A small link makes the last joint of a prosthetic finger bend together with the middle joint, by tying the first bone to the tip. It turns on two 2.5 mm hardened pins, 13.82 mm apart and fixed in the neighbours, inside slots 2.2 mm wide whose floors lie 2.5 and 2.7 mm from the pin centres. With 5 kg on the fingertip it carries about 100 N in push or pull; it gets wet and is oiled now and then, and the yearly need is 400.

The slots leave room for a flat plate and little else. I cut it by laser from 2 mm stainless 304, which gives 0.1 mm of play on each side and does not rust when washed.

The ends are round, R2.2, and clear the slot floors by at least 0.3 mm. The holes are drilled in a jig and reamed to 2.54 mm, because a laser-cut edge is too rough to run on a pin and the distance of 13.82 mm sets the bend of the tip. That leaves 0.93 mm of wall beside each pin: 100 / (2 × 0.93 × 2) = 27 MPa, so strength is no concern. Countersinks of 0.3 mm on both faces help the pins find their holes. The plate has straight sides and no lightening.

The model, in CadQuery:

```python
"""Coupler."""

import math
import cadquery as cq

COUPLER_FOOT = (39.6, -5.8)
COUPLER_HEAD = (51.8, 0.7)
SMALL_PIN = 2.5
RUN = 0.04
LEAD_IN = 0.3
COUPLER_T = 2
COUPLER_R = 2.2

COUPLER_L = math.dist(COUPLER_FOOT, COUPLER_HEAD)

coupler = (
    cq.Workplane("XY")
    .pushPoints([(COUPLER_L / 2, 0)])
    .slot2D(COUPLER_L + 2 * COUPLER_R, 2 * COUPLER_R)
    .extrude(COUPLER_T / 2, both=True)
    .faces(">Z")
    .workplane(origin=(0, 0, 0))
    .pushPoints([(0, 0), (COUPLER_L, 0)])
    .hole(SMALL_PIN + RUN)
)

# A reamed hole has a lead-in on both sides.
coupler = coupler.edges("%CIRCLE").edges(cq.selectors.RadiusNthSelector(0)).chamfer(LEAD_IN)

result = coupler
```
